The welded steel frame of a 230 V machine needs one point where its protective earth lead is bolted on. The lead is 3 mm thick and ends in a ring terminal for an M4 screw and nut. The point belongs on the upright face of a box rail, 44.45 mm high with a 1 mm wall; a sheet floor lies level with the rail's top edge and hides it from above. The frame is painted and gets wet, yet the contact has to stay good for years. The lead's weight is the only load. The shop makes 100 machines a year, with one such point in each.

A hole in the rail itself would leave the nut inside a closed tube, so the earth point stands off as a small tab that can be reached from both sides. It is mild steel like the rail, welded on along its 20 mm edge, which makes the joint to the frame permanent.

The 4.5 mm hole is 16 mm from the rail. An M4 nut's corners then stay 12 mm clear of the weld, with room for the terminal. A thickness of 2.28 mm is ample for a wire. The free corners have a 4 mm radius. The flat shape is simply laser cut, and the area round the hole is kept free of paint so that the terminal meets bare steel. Left like that, the mild steel would rust in the wet and the earth contact would fail with it. So no more is masked than the terminal and nut cover, a toothed washer goes under the nut, and once the nut is tight the whole joint is painted over, on both sides of the tab.

The model, in CadQuery:

```python
"""Earth tab. The frame's own earth point."""

import cadquery as cq

TAB = 2.28
M4_CLEAR = 4.5
EARTH_TAB_REACH = 16


result = (
    cq.Workplane("XY")
    .moveTo((EARTH_TAB_REACH - 10) / 2, 0)
    .rect(EARTH_TAB_REACH + 10, 20)
    .extrude(TAB)
    .edges("|Z and <X")
    .fillet(4)
    .faces(">Z")
    .workplane(origin=(0, 0, TAB))
    .hole(M4_CLEAR)
)
```
